Two lenses of a telescope's eyepiece sit one behind the other in a brass housing, pressed together by a threaded sleeve. This part keeps them apart.

- Their convex faces look at each other and must be 2.0 mm apart at the centre.
- Eye lens: 12 mm across, facing radius 15.51 mm.
- Field lens: 12.5 mm across, facing radius 11.38 mm.
- Housing: 12.6 mm bore, which narrows to 12.1 mm round the eye lens. That step lies 1.3 mm behind the crown of the eye lens's convex face. The part must not rest on the step.
- A light path of at least 10.5 mm must stay open, without bright reflections.
- The lenses must be held centrally and not be scratched by loose particles.
- Only a light clamping force acts on it.

600 are needed a year.

A plain ring will do, but its length depends on where it touches the lenses, so I choose the bore first.

10.9 mm keeps the 10.5 mm light path open and lands on both lenses inside their edges. At that diameter the eye lens's face has fallen back by 0.99 mm from its crown, and the field lens's by 1.39 mm. The ring must therefore be 2.0 + 0.99 + 1.39 = 4.38 mm long. It ends 0.99 mm behind the eye lens's crown, 0.3 mm short of the step, so it bears on glass only.

Outside it is 12.5 mm, an easy fit in the 12.6 mm bore, with a 0.8 mm wall.

I turn it from 6061 aluminium with square ends, because a tilted ring would tilt a lens. Tumbling takes off the burrs, and black anodising cuts reflections without paint that could flake on to the glass.

CAD program (CadQuery, mm):

```python
"""Lens ring."""

import math
import cadquery as cq

EYE_LENS = dict(d=12, thick=2.71, crown_r=15.51, back_r=None)
FIELD_LENS = dict(d=12.5, thick=5.7, crown_r=11.38, back_r=89.92)  # a doublet of f 25
EYEPIECE_GAP, LENS_RING_BORE = 2, 10.9


def sag(radius, d):
    """Height of a spherical face over its circle of diameter d."""
    return radius - math.sqrt(radius**2 - d**2 / 4)


d = FIELD_LENS["d"]
hole = LENS_RING_BORE
t = EYEPIECE_GAP + sum(sag(lens["crown_r"], LENS_RING_BORE) for lens in (EYE_LENS, FIELD_LENS))

result = cq.Workplane("XY").circle(d / 2).circle(hole / 2).extrude(t)
```
